This is the flexible toothed cup of a 100 to 1 strain wave gear, 800 a year. z = 0 is the output shaft's hub face, minus toward the motor.

- Shaft: 40 mm hub, 16 mm pilot; eight M5 screws on a 28 mm circle from 0° in 45° steps; a 4 mm pin at 112.5° on a 32 mm circle. A clamping ring presses from inside.
- Flexible bearing, 60 mm outside, z −24 to −33, balls at z −28.5. A cam makes it oval and lifts the cup by 0.32 mm at two lobes, twice per motor turn, at up to 7,300 rpm.
- Fixed gear: 202 straight teeth, module 0.3, 20° involute, shift 3.07, tip circle 62.05 mm, root 63.15 mm, z −19.5 to −34.5. Inside 62.3 mm diameter its flanks curve away from the involute, by 0.08 mm each at the tip, to let the cup's teeth pass.
- Housing bore 64 mm.

Torque is 50 N m rated, 100 N m peak, in grease, without backlash. The shop has standard hobs only.

The mouth must bend twice in every motor turn while the boss stays rigid. Wall and diaphragm are therefore 0.35 mm, and the boss is 2.5 mm thick with a 1.5 mm fillet. At that fillet's edge, peak torque gives 100 N m / (2π × 21.5² × 0.35 mm³) = 98 MPa in shear. Fatigue is to be tested.

The steel is 42CrMo4 bought tempered to 38 HRC, so no later hardening can warp the thin wall. The cup is bored and turned, its pilot and bearing seat are ground in one holding, the teeth are hobbed on that seat, and the cup is tumbled in shot.

Against 202 teeth, 200 give 100 to 1. They are 10 mm long and centred on the balls. The lifted cup is a cone, rising 0.38 mm at the mouth and 0.26 mm at the teeth's inner end, so the teeth taper the other way: shift 2.74 at the mouth, 3.0 over the balls and 3.19 inside.

CAD program (FreeCAD, mm):

```python
"""Flexspline. The cup is round as machined. In the gearhead the wave generator springs its mouth oval, by 0.32 mm over the balls: into full mesh at the
two lobes, and clear of the ring's teeth between them."""

import math
import FreeCAD as App
import Part
from FreeCAD import Vector

BREAK = 0.3  # broken edges
LEAD = 0.5  # lead-in chamfers
CLEARANCE = {4: 4.5, 5: 5.5}
DOWEL_FREE = 4.2  # drill for the holes that go over it: a dowel only clocks a piece, and the pilot alone centres it
MODULE = 0.3
FLEX_TEETH = 200
PRESSURE_ANGLE = 20
TOOTH_L = 10  # centred on the balls
INNER_SHIFT, FLEX_SHIFT, MOUTH_SHIFT = 3.19, 3, 2.74  # at the inner end, over the balls and at the mouth
FLEX_TIP_D = 62.25
OVERCUT = 0.04  # the flanks run out past the turned tips
WAVE_BEARING_OD = 60
HUB_D = 40
HUB_PILOT_D = 16
HUB_CIRCLE = 28
HUB_SCREWS = 8
HUB_SCREW_D = 5
HUB_DOWEL_CIRCLE = 32
HUB_DOWEL_ANGLE = 90 + 180 / HUB_SCREWS
CUP_L, CUP_WALL, CUP_CORNER, CUP_LEAD = 33.5, 0.35, 2, 0.2
CUP_RELIEF = 0.1  # behind the ground seat of the wave bearing
BOSS_T, DIAPHRAGM, BOSS_FILLET = 2.5, 0.35, 1.5
TOOTH_RAMP = 2
WALL_BORE = WAVE_BEARING_OD + 2 * CUP_RELIEF
CUP_D = WALL_BORE + 2 * CUP_WALL
CUP_OUTSIDE = [
    (HUB_D, 0, BREAK), (HUB_D, DIAPHRAGM - BOSS_T, BOSS_FILLET, "round"), (CUP_D, DIAPHRAGM - BOSS_T, CUP_CORNER + CUP_WALL, "round"),
    (CUP_D, TOOTH_L + TOOTH_RAMP - CUP_L), (FLEX_TIP_D, TOOTH_L - CUP_L), (FLEX_TIP_D, -CUP_L, BREAK),
]
CUP_BORE = [
    (HUB_PILOT_D, 0, LEAD), (HUB_PILOT_D, -BOSS_T, BREAK), (WALL_BORE, -BOSS_T, CUP_CORNER, "round"), (WALL_BORE, TOOTH_L + TOOTH_RAMP - CUP_L),
    (WAVE_BEARING_OD, TOOTH_L - CUP_L), (WAVE_BEARING_OD, -CUP_L, CUP_LEAD),
]


def with_edges(corners):
    """A contour with its square corners chamfered or rounded: each point as radius + z j, with the centre of the arc that reaches it."""
    points, path = [complex(d / 2, z) for d, z, *_ in corners], []
    for k, (here, (_, _, *edge)) in enumerate(zip(points, corners)):
        if edge:
            back, on = (edge[0] * (p - here) / abs(p - here) for p in (points[k - 1], points[(k + 1) % len(points)]))
            path += [(here + back, None), (here + on, here + back + on if "round" in edge else None)]
        else:
            path.append((here, None))
    return path


def half_section(outside, bore):
    """The face between an outside and a bore contour."""
    path = with_edges([*outside, *reversed(bore)])
    edges = []
    for (start, _), (end, centre) in zip(path, path[1:] + path[:1]):
        if centre is None:
            edges.append(Part.LineSegment(Vector(start.real, 0, start.imag), Vector(end.real, 0, end.imag)).toShape())
        else:
            middle = centre + (start + end - 2 * centre) / math.sqrt(2)
            edges.append(Part.Arc(*[Vector(p.real, 0, p.imag) for p in (start, middle, end)]).toShape())
    return Part.Face(Part.Wire(edges))


def on_circle(circle_d, angles):
    return [(circle_d / 2 * math.cos(math.radians(a)), circle_d / 2 * math.sin(math.radians(a))) for a in angles]


def evenly(count):
    return [360 * k / count for k in range(count)]


def half_tooth(teeth, shift, d):
    """Half the angle of an involute tooth at diameter d, in degrees."""
    a = math.radians(PRESSURE_ANGLE)
    b = math.acos(MODULE * teeth * math.cos(a) / d)
    return math.degrees((math.pi / 2 + 2 * shift * math.tan(a)) / teeth + math.tan(a) - a - math.tan(b) + b)


def flex_shift(from_mouth):
    """The shift of the flexspline's teeth along their face."""
    end = MOUTH_SHIFT if from_mouth < TOOTH_L / 2 else INNER_SHIFT
    return FLEX_SHIFT + (end - FLEX_SHIFT) * abs(2 * from_mouth / TOOTH_L - 1)


def flex_space(from_mouth):
    """The section of one space between the flexspline's teeth, about +X."""
    shift = flex_shift(from_mouth)
    root, tip = MODULE * (FLEX_TEETH + 2 * shift - 2.5), FLEX_TIP_D + OVERCUT
    flanks = []
    for side in (-1, 1):
        points = [on_circle(d, [side * (180 / FLEX_TEETH - half_tooth(FLEX_TEETH, shift, d))])[0] for d in (root, (root + tip) / 2, tip)]
        flanks.append([Vector(x, y, from_mouth - CUP_L) for x, y in points])
    low, high = flanks
    return Part.Wire([
        Part.Arc(*low).toShape(),
        Part.LineSegment(low[-1], high[-1]).toShape(),
        Part.Arc(*reversed(high)).toShape(),
        Part.LineSegment(high[0], low[0]).toShape(),
    ])


def hub_hole(d, x, y):
    return Part.makeCylinder(d / 2, BOSS_T + 2, Vector(x, y, -BOSS_T - 1))


axis = Vector(0, 0, 1)
first_space = 180 / FLEX_TEETH

# the seam of the turned faces lies in a tooth space, so that every tooth tip is one face
section = half_section(CUP_OUTSIDE, CUP_BORE).rotated(Vector(), axis, first_space)
cup = section.revolve(Vector(), axis, 360)

holes = [hub_hole(CLEARANCE[HUB_SCREW_D], x, y) for x, y in on_circle(HUB_CIRCLE, evenly(HUB_SCREWS))]
holes += [hub_hole(DOWEL_FREE, x, y) for x, y in on_circle(HUB_DOWEL_CIRCLE, [HUB_DOWEL_ANGLE])]
cup = cup.cut(holes)

space = Part.makeLoft([flex_space(from_mouth) for from_mouth in (0, TOOTH_L / 2, TOOTH_L + TOOTH_RAMP)], True, True)
cup = cup.cut([space.rotated(Vector(), axis, first_space + a) for a in evenly(FLEX_TEETH)])

result = cup
Part.show(result)
```
